Please design the last housing of a robot's wrist. It tilts ±119° in a fork and holds the drive of the tool flange. Origin: where the tilt axis (y) crosses the flange axis (x).

Two reducers seat at y 50, facing +y, and x 110, facing +x. Each has a 100 mm spigot 20 mm long, a 140 mm flange and 16 M5 screws on a 125 mm circle, the first at 11.25°. Two bearing carriers with 50 mm noses and four M5 screws on a 61 mm circle, at 45°, seat at y −68, facing −y, and inside at x 72, facing +x. Their mitre gears, 47 mm across, mesh at the origin in oil.

A 6 mm zeroing pin goes in at x −65, z −4, y −68. A gauge holder needs M5 threads at x 88 and 101, y 74.5, z 0.

The fork's cheek is at y −74, with a 110 mm boss round the tilt axis that stands out to y −71; the fork's throat leaves 84 mm round that axis. Torque peaks at 280 N m. We need 400 a year.

Mass here loads every joint behind it, so the housing is A356. It is sand-cast round one three-armed core, whose arms leave through the three openings that the reducers and the tilt-side carrier need anyway. Those same three sides are then bored, which ties both axes to the gears' meeting point.

The body is a drum along the tilt axis run into a barrel along the flange axis. Both grow to about 142 mm, just enough to carry the 140 mm reducer flanges. Toward −y the drum narrows to about 112 mm. The right face at y −68 clears the cheek's boss by 3 mm and the cheek itself by 6 mm, and the small lug for the zeroing pin stays within the 84 mm throat as the head swings.

M12 oil plugs sit underneath, two for the gears' room and two for the flange reducer's, on spot-faced flats. A pad on the left side is faced for the gauge holder.

The model, in FreeCAD:

```python
"""Head."""

import math
import FreeCAD as App
import Part
from FreeCAD import Vector

DRAFT, STOCK = 1.2, 3  # cast faces lean from their partings by the draft
LEAN = math.tan(math.radians(DRAFT))
PITCH = {3: 0.5, 4: 0.7, 5: 0.8, 6: 1, 8: 1.25, 10: 1.5, 12: 1.75, 14: 2, 16: 2, 20: 2.5, 50: 1.5}
TAP_DRILL = {3: 2.5, 4: 3.3, 5: 4.2, 6: 5, 8: 6.8, 10: 8.5, 12: 10.2, 14: 12, 16: 14, 20: 17.5}
SPOT_D = 20  # spot faces under the oil plugs
LEAD = 0.8  # lead-in chamfer of seats


def polar(r, angle):
    return r * math.cos(math.radians(angle)), r * math.sin(math.radians(angle))


def circle_of(d, count, start=0):
    return [polar(d / 2, start + 360 * k / count) for k in range(count)]


GAUGE_L = 24
NOTCH_PIN = (6, 5)
NOTCH_HOLE = (7.5, 0.5)
GAUGE_GAP = 4
COVER_CAP_X = -65
HEAD_R, HEAD_SIDE, A5_SEAT, A6_SEAT = 71, -68, 50, 110
UNIT_D = 140
UNIT_SPIGOT = (100, 20)
UNIT_HOLES = circle_of(125, 16, 11.25)
HEAD_PLUGS = [(0, 26), (0, 0)]
HEAD_PLUG_Z = -56
A6_PLUGS = [(82, -13), (82, 13)]
A6_PLUG_Z = -66
MITRE_BACK = 36
CARTRIDGE_D, CARTRIDGE_HOLES = 50, circle_of(61, 4, 45)
SOLID_CARTRIDGE = (70, 36, 8)
FLANGE_D = 125


def facing(origin, normal, x=(1, 0, 0)):
    """A plane whose normal points out of the metal."""
    x_dir, z_dir = Vector(*x), Vector(*normal)
    return App.Placement(Vector(*origin), App.Rotation(x_dir, z_dir.cross(x_dir), z_dir, "ZXY"))


def right_side(y, x=0, z=0):
    """The plane at y that looks to the robot's right; its own x and y are the piece's x and z."""
    return facing((x, y, z), (0, -1, 0))


def left_side(y, x=0, z=0):
    return facing((x, y, z), (0, 1, 0))


def front_side(x):
    """The plane at x that looks forward; its own x and y are the piece's y and z."""
    return facing((x, 0, 0), (1, 0, 0), (0, 1, 0))


def turned(profile, plane=App.Placement()):
    """A solid of revolution about the plane's normal, from (diameter, height) corners."""
    points = [Vector(d / 2, 0, z) for d, z in profile]
    face = Part.Face(Part.makePolygon(points + points[:1]))
    return face.revolve(Vector(0, 0, 0), Vector(0, 0, 1), 360).transformed(plane.toMatrix())


def rod(d, z0, z1):
    return Part.makeCylinder(d / 2, z1 - z0, Vector(0, 0, z0))


def placed(solid, plane, points):
    return [solid.transformed((plane * App.Placement(Vector(x, y, 0), App.Rotation())).toMatrix()) for x, y in points]


def point_of(d):
    """The height of a 140 degree drill's point."""
    return d / 2 * math.tan(math.radians(20))


def tap_hole_depth(m, depth):
    return depth + 3 * PITCH[m]


def holes(plane, points, d, depth, above=1):
    """Plain holes or flat-bottomed sinks."""
    return placed(rod(d, -depth, above), plane, points)


def tapped(plane, points, m, depth, above=1):
    """Blind threads, each with its tapping hole."""
    d, deep = TAP_DRILL[m], tap_hole_depth(m, depth)
    return placed(turned([(0, above), (m, above), (m, -depth), (d, -depth), (d, -deep), (0, -deep - point_of(d))]), plane, points)


def reamed(plane, points, d, depth, spare=2):
    """Blind H7 pin holes, drilled a little deeper."""
    return placed(turned([(0, 1), (d, 1), (d, -depth), (d - 0.3, -depth), (d - 0.3, -depth - spare), (0, -depth - spare - point_of(d - 0.3))]), plane, points)


def notch_hole(plane):
    return reamed(plane, [(0, 0)], NOTCH_PIN[0], *NOTCH_HOLE)


def seat(plane, d, depth, points=((0, 0),)):
    """An H7 bore with its lead-in."""
    return placed(turned([(0, 0.5), (d + 2 * LEAD + 1, 0.5), (d, -LEAD), (d, -depth), (0, -depth)]), plane, points)


def faced(plane, d, above=8, points=((0, 0),)):
    """Takes the machining stock off a round face."""
    return placed(rod(d, 0, above), plane, points)


def oblong(w, h, radius, at, z):
    """The outline of a rectangle with rounded corners, at height z."""
    a, b = w / 2 - radius, h / 2 - radius
    arcs = []
    for cx, cy, start in [(a, b, 0), (-a, b, 90), (-a, -b, 180), (a, -b, 270)]:
        ends = [polar(radius, start + turn) for turn in (0, 45, 90)]
        arcs.append(Part.Arc(*[Vector(at[0] + cx + x, at[1] + cy + y, z) for x, y in ends]))
    edges = []
    for k, arc in enumerate(arcs):
        edges += [Part.LineSegment(arcs[k - 1].EndPoint, arc.StartPoint).toShape(), arc.toShape()]
    return Part.Wire(edges)


def drafted(w, h, radius, at, depth):
    """An oblong drawn out along z (downwards, if depth is negative), narrowing by the draft."""
    lean = LEAN * abs(depth)
    return Part.makeLoft([oblong(w, h, radius, at, 0), oblong(w - 2 * lean, h - 2 * lean, radius - lean, at, depth)], True, True)


def roof(x0, x1, plane, reach=100):
    """The slab between x0 and x1 of the plane, both faces leaning in from its x axis by the draft."""
    lean = LEAN * reach
    outline = [(x0, 0), (x0 + lean, -reach), (x1 - lean, -reach), (x1, 0), (x1 - lean, reach), (x0 + lean, reach)]
    points = [plane.multVec(Vector(x, y, -900)) for x, y in outline]
    return Part.Face(Part.makePolygon(points + points[:1])).extrude(plane.Rotation.multVec(Vector(0, 0, 1800)))


A5_GAUGE_AT = (COVER_CAP_X, -4)

HEAD_FRONT = front_side(A6_SEAT)
HEAD_CARTRIDGE = front_side(MITRE_BACK + SOLID_CARTRIDGE[1])
HEAD_LEFT, HEAD_RIGHT, HEAD_UNDER = left_side(A5_SEAT), right_side(HEAD_SIDE), facing((0, 0, HEAD_PLUG_Z), (0, 0, -1))
A5_NOTCH = right_side(HEAD_SIDE, *A5_GAUGE_AT)
A6_PLUG_SEAT, A6_PLUG_WALL = facing((0, 0, A6_PLUG_Z), (0, 0, -1)), 24
HOLDER = (72, 20, 16)
HOLDER_X = 81
HOLDER_SCREWS = [(7, 0), (20, 0)]
HOLDER_SEAT = left_side(FLANGE_D / 2 + GAUGE_GAP + GAUGE_L - HOLDER[2], HOLDER_X)


def head_casting():
    drum = turned([(0, -76), (112, -76), (120, -10), (120, 6), (2 * HEAD_R - 1, 24), (2 * HEAD_R - 1, 58), (0, 58)], left_side(0))
    drum = drum.makeFillet(14, [e for e in drum.Edges if isinstance(e.Curve, Part.Circle) and -20 < e.CenterOfMass.y < 30])
    drum = drum.common(roof(HEAD_SIDE - 4, A5_SEAT + 4, front_side(0)))

    barrel = turned([(0, 0), (96, 0), (2 * HEAD_R, 66), (2 * HEAD_R, 118), (0, 118)], front_side(0))
    barrel = barrel.makeFillet(60, [e for e in barrel.Edges if isinstance(e.Curve, Part.Circle) and abs(e.CenterOfMass.x - 66) < 0.1])
    barrel = barrel.common(roof(-20, A6_SEAT + 4, right_side(0)))

    casting = drum.fuse(barrel).removeSplitter()
    lug, pad = (34, 18, 3, (A5_GAUGE_AT[0] + 8, HEAD_SIDE + 6)), (30, 22, 3, (HOLDER_X + 13, HOLDER_SEAT.Base.y - 8))
    pieces = [drafted(*lug, depth) for depth in (5, -13)] + [drafted(*pad, depth) for depth in (10, -10)]  # for the A5 notch and the A6 gauge
    return casting.fuse(pieces).removeSplitter()


def head_room():
    # The rooms for both reducers and the mitre gears
    spigot, nose = UNIT_SPIGOT[0] - 2 * STOCK, CARTRIDGE_D - 2 * STOCK
    room = turned([(0, -80), (nose, -80), (nose, -40), (80, -40), (88, -36), (88, 10), (spigot, 16), (spigot, 76), (0, 76)], left_side(0))
    floor = HEAD_CARTRIDGE.Base.x + STOCK
    front = turned([(0, 0), (nose - 1, 0), (nose - 1, floor), (spigot, floor), (spigot, 122), (0, 122)], front_side(0))
    return room.fuse(front).removeSplitter()


head = head_casting().cut(head_room())
cuts = [
    faced(HEAD_FRONT, 160),
    faced(HEAD_LEFT, UNIT_D + 4, 30),
    faced(HEAD_RIGHT, 120),
    faced(A5_NOTCH, 40),
    notch_hole(A5_NOTCH),
    faced(HOLDER_SEAT, 44, points=[(13, 0)]),
    tapped(HOLDER_SEAT, HOLDER_SCREWS, 5, 12),
    faced(HEAD_UNDER, SPOT_D, 12, HEAD_PLUGS),
    holes(HEAD_UNDER, HEAD_PLUGS, 12, 15),
    faced(A6_PLUG_SEAT, SPOT_D, 12, A6_PLUGS),
    holes(A6_PLUG_SEAT, A6_PLUGS, 12, A6_PLUG_WALL),
]
for plane in (HEAD_FRONT, HEAD_LEFT):
    cuts.append(seat(plane, UNIT_SPIGOT[0], UNIT_SPIGOT[1] + 1))
    cuts.append(tapped(plane, UNIT_HOLES, 5, 11))
cuts.append(faced(HEAD_CARTRIDGE, 78, STOCK + 1))
for plane in (HEAD_CARTRIDGE, HEAD_RIGHT):
    cuts.append(seat(plane, CARTRIDGE_D, 38))
    cuts.append(tapped(plane, CARTRIDGE_HOLES, 5, 10))
for tools in cuts:
    head = head.cut(tools)

result = head
Part.show(result)
```
